Please design the deck that carries the drone's battery and closes the top of its frame. Datum: the body's centre and the deck's underside; x across, y aft.

- Battery: 210 × 95 × 68 mm, 2.85 kg, long side along x, held down by two 20 mm straps at x = ±55. Foam pads, 3 mm when squeezed, go between its ends and whatever stops it.
- Below, four blocks on the diagonals have tapped M4 holes 105.5 from the centre, 20 to each side. Beyond 111 mm the blocks rise through the deck's level. At full thrust each pushes the deck inward with 480 N.
- The tray's flanges, 14 mm wide and 1 mm thick on upright walls, lie under the deck's four sides and have M3 nuts at (±99, ±52) and (±52, ±99).
- A power module, 66 × 30 mm, sits at (0, −104).
- A 1.5 mm cord from the lid ties on at each end of the battery.

Mass is critical. One for each of 100 aircraft a year.

The main load lies in the plane of the sheet, so a flat plate with windows, screwed to the tray's flanges, does the work. I laser-cut it from 1.2 mm 5052-H32, which bends without cracking, and anodise it.

Four triangular windows leave two diagonal bands, each 68 mm wide, that run from a block to the one opposite. The strap slots take about 19 mm out of a band, and there 480 N over 49 × 1.2 mm is 8 MPa. But the push squeezes the sheet, and buckling comes long before crushing: a band alone, 211 mm between its screws, bows at about 150 N if its ends can turn and at 610 N if they can't. So I don't trust the bands with all of it. The four sides can take the whole push, 480/√2 = 340 N in each, which is 24 MPa in a tray flange that its wall keeps straight. All eight flange screws must therefore be in before the drone flies. The corners are notched from 110.5 mm out, to clear the blocks.

Two ends are bent up as battery stops. Their inner faces stand at x = ±108, which is half the battery plus the squeezed foam. Each is 44 mm wide and 26 high, and has a 2.5 mm eye near its top for the lid's cord. A tongue at the front, 56 mm wide, reaches out under the power module. The strap slots are 25 × 4 mm.

The part in FreeCAD (millimetres):

```python
"""Battery deck. Closes the frame's box; its upturned ends stop the battery, and each has an eye for one of the lid's tethers."""

import FreeCAD as App
import Part
from FreeCAD import Vector

ARM_ANGLES = (-135, -45, 45, 135)  # the diagonals on which the blocks stand, the two in front first
CLEAR_M3 = 3.4
CLEAR_M4 = 4.5
CORD_HOLE = 2.5
CORD_WEB = 3.2
TRAY_HALF = 106
TRAY_SIDE = 116
FLANGE_SCREW = (99, 52)  # beside the battery
DECK_T = 1.2
DECK_WINDOW, DECK_TONGUE = (48, 90), (56, 10)  # a triangle's tip and base; the tongue carries the power module
BLOCK_AT = 111
EAR_W = 9
EAR_R = 105.5
EAR_Y = 20
EAR_END = EAR_Y + EAR_W / 2
DECK_NOTCH = (BLOCK_AT - 0.5, 2 * EAR_END + 1)  # from the middle, and across
BATTERY = (210, 95, 68)
FOAM_T = 4
FOAM_SQUEEZE = 0.25
STOP_X, STOP_W, STOP_H = BATTERY[0] / 2 + FOAM_T * (1 - FOAM_SQUEEZE), 44, 26  # the deck's two upturned ends
STRAP_X, STRAP_W, STRAP_T = 55, 20, 1.2
ORIGIN, UP = Vector(0, 0, 0), Vector(0, 0, 1)


def folded(thickness, start, corner, end):
    """The section of a sheet whose middle runs along +x to the corner, then up; the inside radius of its bend is one thickness."""
    across, upward = Vector(thickness / 2, 0, 0), Vector(0, 0, thickness / 2)
    centre = corner + Vector(-1.5 * thickness, 0, 1.5 * thickness)
    diagonal = Vector(1, 0, -1).normalize()

    def bend(radius):
        low, high = centre + Vector(0, 0, -radius), centre + Vector(radius, 0, 0)
        return low, high, Part.Arc(low, centre + diagonal * radius, high).toShape()

    outer_low, outer_high, outer = bend(2 * thickness)
    inner_low, inner_high, inner = bend(thickness)
    return Part.Face(Part.Wire([
        Part.LineSegment(start - upward, outer_low).toShape(),
        outer,
        Part.LineSegment(outer_high, end + across).toShape(),
        Part.LineSegment(end + across, end - across).toShape(),
        Part.LineSegment(end - across, inner_high).toShape(),
        inner,
        Part.LineSegment(inner_low, start + upward).toShape(),
        Part.LineSegment(start + upward, start - upward).toShape(),
    ]))


def all_round(x, y, start=0):
    """A point and its mirror image across the x axis, at each quarter turn from start."""
    return [App.Rotation(UP, start + 90 * k).multVec(Vector(x, side * y, 0)) for k in range(4) for side in (-1, 1)]


FLANGE_SCREWS, EAR_SCREWS = all_round(*FLANGE_SCREW), all_round(EAR_R, EAR_Y, ARM_ANGLES[0])


def plate(points):
    """A polygon as thick as the deck."""
    return Part.Face(Part.makePolygon(points + points[:1])).extrude(Vector(0, 0, DECK_T))


def rounded(shape, radius):
    """The plate with its upright edges rounded."""
    return shape.makeFillet(radius, [e for e in shape.Edges if e.BoundBox.ZLength > DECK_T / 2])


def window(tip, base):
    """Lies between two of the bands that run from corner to corner; toward +x."""
    return rounded(plate([Vector(tip, 0, 0), Vector(base, base - tip, 0), Vector(base, tip - base, 0)]), 3)


def slot(length, width):
    """A slot along x, round at its ends."""
    x, r = (length - width) / 2, width / 2
    outline = Part.Wire([
        Part.LineSegment(Vector(-x, -r, 0), Vector(x, -r, 0)).toShape(),
        Part.Arc(Vector(x, -r, 0), Vector(x + r, 0, 0), Vector(x, r, 0)).toShape(),
        Part.LineSegment(Vector(x, r, 0), Vector(-x, r, 0)).toShape(),
        Part.Arc(Vector(-x, r, 0), Vector(-x - r, 0, 0), Vector(-x, -r, 0)).toShape(),
    ])
    return Part.Face(outline).extrude(Vector(0, 0, DECK_T))


def deck_plan():
    """The deck without its two upturned ends. Bands run from each block to the one across; the front window passes the power module's leads."""
    width, reach = DECK_TONGUE
    tongue = Part.makeBox(width, 2 * reach, DECK_T, Vector(-width / 2, -TRAY_HALF - reach, 0))
    plan = plate(all_round(TRAY_HALF, TRAY_SIDE / 2)).fuse(rounded(tongue, 5)).removeSplitter()

    notch = Part.makeBox(TRAY_HALF, DECK_NOTCH[1], DECK_T, Vector(DECK_NOTCH[0], -DECK_NOTCH[1] / 2, 0))
    cuts = [notch.rotated(ORIGIN, UP, angle) for angle in ARM_ANGLES]
    cuts += [window(*DECK_WINDOW).rotated(ORIGIN, UP, 90 * k) for k in range(4)]
    for x in (-STRAP_X, STRAP_X):
        for side in (-1, 1):
            cuts.append(slot(STRAP_W + 5, 4).translated(Vector(x, side * (BATTERY[1] + STRAP_T) / 2, 0)))
    for places, d in ((EAR_SCREWS, CLEAR_M4), (FLANGE_SCREWS, CLEAR_M3)):
        cuts += [Part.makeCylinder(d / 2, DECK_T, place) for place in places]
    return plan.cut(cuts)


middle = STOP_X + DECK_T / 2
section = folded(
    DECK_T,
    Vector(TRAY_HALF - DECK_T, 0, DECK_T / 2),
    Vector(middle, 0, DECK_T / 2),
    Vector(middle, 0, STOP_H),
)
stop = section.translated(Vector(0, -STOP_W / 2, 0)).extrude(Vector(0, STOP_W, 0))
top_corners = [e for e in stop.Edges if e.CenterOfMass.z > STOP_H - 0.001 and e.BoundBox.YLength < DECK_T / 2]
stop = stop.makeFillet(CORD_WEB, top_corners)
stop = stop.cut(
    Part.makeCylinder(CORD_HOLE / 2, 2 * DECK_T, Vector(middle - DECK_T, 0, STOP_H - CORD_WEB), Vector(1, 0, 0))
)

deck = deck_plan().multiFuse([stop, stop.rotated(ORIGIN, UP, 180)]).removeSplitter()

result = deck
Part.show(result)
```
